- Holds a spindle's rear bearings in the end of an aluminium water jacket. Datum: jacket end face, z = 0, rearward positive.
- Jacket: bore 56 mm, outside 76. The sleeve round it, bore 76, runs on to z = +7.2. Winding ends at z = -29.7.
- Bearings: 47 mm outside, z = -20 to +4; must slide 0.05 mm as the shaft grows, also 30 K warmer. Radial load 70 N.
- Wave spring and shim, 4 mm together, push them rearward with 150 N.
- Collar seats at z = +8.
- On radius 33: water at 90° and 270°, air at 240°, sealed by O-rings in the neighbours; M4 collar screws at 45°, 107°, 225°, 315°; M3 threads in the jacket at 68°, 177°, 293°; M4 earth screw at 20°.
- Motor leads rise at 345°; the earth lug lies on the jacket between them and its screw.
- M3 fixings: radius 30.5 at 138° and 192°; radius 30 at 165°.
- 1,500 a year.

The bearings must slide yet have almost no play, hot or cold. An aluminium seat would open by about 47 × 0.000012 × 30 = 0.017 mm more than the bearings grow. Stainless 420 grows much as they do, and stands the water that passes through the flange.

It is turned, drilled and milled. The 47.01 mm seat and the 55.98 mm spigot are ground in one holding, with relief grooves at their shoulders for the wheel. A 3 mm lip with a 40 mm bore carries the wave spring.

The flange is 8 mm thick and 75.8 mm across, which clears the sleeve's bore by 0.1 mm all round. Its faces stay flat round the passages, as the O-rings seal on them.

A 14 mm notch at 345° runs the full length for the leads and stops 1.5 mm short of the seat. A second, 9 mm deep at 20°, clears the earth screw, and a straight way between them clears the lug.

The model, in OpenSCAD:

```openscad
// Rear housing. The rear bearings slide in it, also when warm; the motor leads pass one notch,
// the earth screw stands in the other, and its lug lies between them.
// Here z = 0 is the spigot's lip end; the jacket's end face, the brief's datum, is at z = 27.

$fn = 180;
eps = 0.01;

BARREL_D = 80;
EDGE = 0.5;
NECK = 2;
SLIP = 0.02;
REAR_OD = 47;
REAR_PLAY = 0.01;
JACKET_D = 76;
JACKET_MOUTH = 56;
REAR_SPIGOT = 27;
REAR_FLANGE = 8;
REAR_LIP = 3;
REAR_LIP_D = 40;
NOTCH_W = 14;
NOTCH_R = 32;
NOTCH_ANGLE = 345;
UNDERCUT = 0.3;
WATER_ANGLES = [270, 90];
AIR_ANGLE = 240;
LINE_D = 4;
BODY_LINE_R = 33;
SENSOR_ANGLES = [138, 192];
BRACKET_R = 22.5;
BRACKET_HOLE = 8;
EARTH_ANGLE = 20;
EARTH_NOTCH = 9;
LUG_WAY_R = 36.5;
LUG_WAY_ANGLES = [-10, 15];
CLIP_ANGLE = (SENSOR_ANGLES[0] + SENSOR_ANGLES[1]) / 2;
CLIP_SCREW_R = 30;
M3 = 3;
M3_PITCH = 0.5;
M3_CLEAR = 3.4;
M3_HEAD = 6;
M4_CLEAR = 4.5;
REAR_SINK = 3.5;
BRACKET_TAP = 6.5;

function polar(r, angles) = [for (a = angles) [r * cos(a), r * sin(a)]];

REAR_SCREWS = polar(BODY_LINE_R, [68, 177, 293]);
COLLAR_SCREWS = polar(BODY_LINE_R, [45, 107, 225, 315]);
LINE_ANGLES = concat(WATER_ANGLES, [AIR_ANGLE]);
BODY_LINES = polar(BODY_LINE_R, LINE_ANGLES);
DECK_SCREWS = polar(BRACKET_R + BRACKET_HOLE, SENSOR_ANGLES);
CLIP_SCREW = polar(CLIP_SCREW_R, [CLIP_ANGLE]);
LUG_WAY = polar(LUG_WAY_R, LUG_WAY_ANGLES);

d = JACKET_MOUTH - SLIP;
rim = JACKET_D - 0.2;
top = REAR_SPIGOT + REAR_FLANGE;
seat = REAR_OD + REAR_PLAY;

function point(corner) = [corner[0] / 2, corner[1]];
function toward(from, to, size) = from + size * (to - from) / norm(to - from);

// A half section of [diameter, z] corners; a third number chamfers its corner.
module half_section(corners) {
    n = len(corners);
    polygon([
        for (i = [0 : n - 1])
            let (c = corners[i], p = point(c))
            each len(c) == 3
                ? [toward(p, point(corners[(i + n - 1) % n]), c[2]),
                   toward(p, point(corners[(i + 1) % n]), c[2])]
                : [p]
    ]);
}

// The half section of a groove about height z.
module groove(inner, outer, z, width) {
    translate([inner / 2, z - width / 2])
        square([(outer - inner) / 2, width]);
}

// Holes down from the face at z.
module holes(places, d, z, depth) {
    for (p = places)
        translate([p[0], p[1], z - depth])
            cylinder(d = d, h = depth + eps);
}

// M3 threads, drilled three pitches deeper, out through the flange.
module tapped(places, z, depth) {
    holes(places, M3, z, depth);
    holes(places, M3 - M3_PITCH, z, depth + 3 * M3_PITCH + eps);
}

module counterbored(places, z, depth, sink) {
    holes(places, M3_CLEAR, z, depth);
    holes(places, M3_HEAD, z, sink);
}

// A round-ended slot, down from the face at z.
module pocket(ends, width, z, depth) {
    hull()
        holes(ends, width, z, depth);
}

difference() {
    rotate_extrude()
        difference() {
            half_section([
                [REAR_LIP_D, 0, EDGE],
                [d, 0, EDGE],
                [d, REAR_SPIGOT],
                [rim, REAR_SPIGOT, 0.3],
                [rim, top, 0.3],
                [seat, top, EDGE],
                [seat, REAR_LIP],
                [REAR_LIP_D, REAR_LIP]
            ]);
            groove(d - 2 * UNDERCUT, BARREL_D, REAR_SPIGOT - NECK / 2, NECK);
            groove(REAR_OD - 1, REAR_OD + 2 * UNDERCUT, REAR_LIP + NECK / 2, NECK);
        }

    holes(COLLAR_SCREWS, M4_CLEAR, top, REAR_FLANGE + eps);
    holes(BODY_LINES, LINE_D, top, REAR_FLANGE + eps);
    counterbored(REAR_SCREWS, top, REAR_FLANGE + eps, REAR_SINK);
    tapped(concat(DECK_SCREWS, CLIP_SCREW), top, BRACKET_TAP);

    for (notch = [[NOTCH_ANGLE, top + eps], [EARTH_ANGLE, EARTH_NOTCH]])
        rotate([0, 0, notch[0]])
            pocket([[NOTCH_R, 0], [NOTCH_R + NOTCH_W, 0]], NOTCH_W, top, notch[1]);
    pocket(LUG_WAY, NOTCH_W, top, EARTH_NOTCH);
}
```
